A heat press's arm turns on a round steel column. This hand screw clamps the arm at the chosen angle and takes up its play.

Distances are from the column's surface, along the screw's axis:
- The arm's sleeve has its outer face at 5.3 mm, with a 9 mm clearance hole.
- A round nut, M8 x 1.25, is welded there; its outer face is at 15.3 mm.
- The screw's end presses directly on the column.
- The control box and its bracket begin 31 mm above the axis.
- Tightened with the fingers only, to about 2 Nm, and slackened for each change of height or swing.
- It must be possible to take it out completely.
- Indoors; greasy hands.
- 20,000 a year.

Two newton metres on a M8 thread press the column with roughly 2 / (0.2 x 0.008) = 1,250 N. Fingers need lobes to give that torque, so the head is a six-pointed star, about 39 mm across and 13 mm high. It stays well inside the 31 mm to the control box, and its top edge is rounded for the hand.

A standard M8 x 35 hexagon bolt is the screw, with PA6-GF30 moulded round its head. The hexagon can't turn in the plastic. A tapered hub, 15 mm across at its end, stands 12 mm out of the star round the shank and steadies it. That leaves 19 mm of bolt free: when the tip is on the column, the hub still stands 3.7 mm off the nut, so the knob can always be tightened fully.

The star is hollow from behind with walls of about 2.5 mm, which keeps the moulding even and light.

The part in CadQuery (millimetres):

```python
"""Lock knob: the moulding without its bolt.

The origin is on the screw's axis at the star's open rim, and +Z points away from the column.
With the screw's tip on the column, the column's surface is at z = -31.
"""

from math import cos, radians, sin, tan
import cadquery as cq

LOCK_L = 35
STAR_D = 40
STAR_H = 13
STAR_LOBES = 6
STAR_HUB = (17, 12)
STAR_BOLT = 4


def rounded(corners, z):
    """A closed wire at height z from corners (x, y, radius)."""
    points = [cq.Vector(x, y) for x, y, _ in corners]
    arcs = []
    for i, (p, (_, _, radius)) in enumerate(zip(points, corners)):
        before = (points[i - 1] - p).normalized()
        after = (points[(i + 1) % len(points)] - p).normalized()
        reach = radius / tan(before.getAngle(after) / 2)
        a, b = p + before * reach, p + after * reach
        arcs.append(((a.x, a.y), (b.x, b.y)))

    outline = cq.Workplane("XY", origin=(0, 0, z)).moveTo(*arcs[-1][1])
    for a, b in arcs:
        outline = outline.lineTo(*a).tangentArcPoint(b, relative=False)
    return outline.close().val()


def lobed(count, start, tip, valley, z):
    """A star whose tips and valleys are each (distance of the corner, radius)."""
    corners = []
    for k in range(2 * count):
        a = radians(start + k * 180 / count)
        r, radius = (tip, valley)[k % 2]
        corners.append((r * cos(a), r * sin(a), radius))
    return rounded(corners, z)


def star_body(wall=0):
    sections = [
        lobed(
            STAR_LOBES,
            0,
            (STAR_D / 2 + 4.5 - 2 * inset, 4.5 - inset),
            (STAR_D / 2 - 6.5 - 1.15 * inset, 7 + inset),
            z,
        )
        for z, inset in ((0, wall), (STAR_H - wall, wall + 0.5))
    ]
    star = cq.Workplane(obj=cq.Solid.makeLoft(sections, True))
    return star.faces(">Z").edges().fillet(3.5 - wall)


def make_bolt(d, length, z):
    """A hex bolt with the underside of its head at height z."""
    flats, height = {6: (10, 4), 8: (13, 5.3)}[d]
    plane = cq.Plane(origin=(0, 0, z))
    head = cq.Workplane(plane).polygon(6, flats / cos(radians(30))).extrude(height)
    shank = cq.Workplane(plane).circle(d / 2).extrude(-length)
    return head.union(shank)


hub = (
    cq.Workplane("XZ")
    .polyline(
        [
            (0, -STAR_HUB[1]),
            (STAR_HUB[0] / 2 - 1, -STAR_HUB[1]),
            (STAR_HUB[0] / 2 + 1.5, STAR_H - 1),
            (0, STAR_H - 1),
        ]
    )
    .close()
    .revolve(360, (0, 0, 0), (0, 1, 0))
)

knob = (
    star_body()
    .cut(star_body(2.5))
    .union(hub)
    .cut(make_bolt(8, LOCK_L, STAR_BOLT))
)

result = knob
```
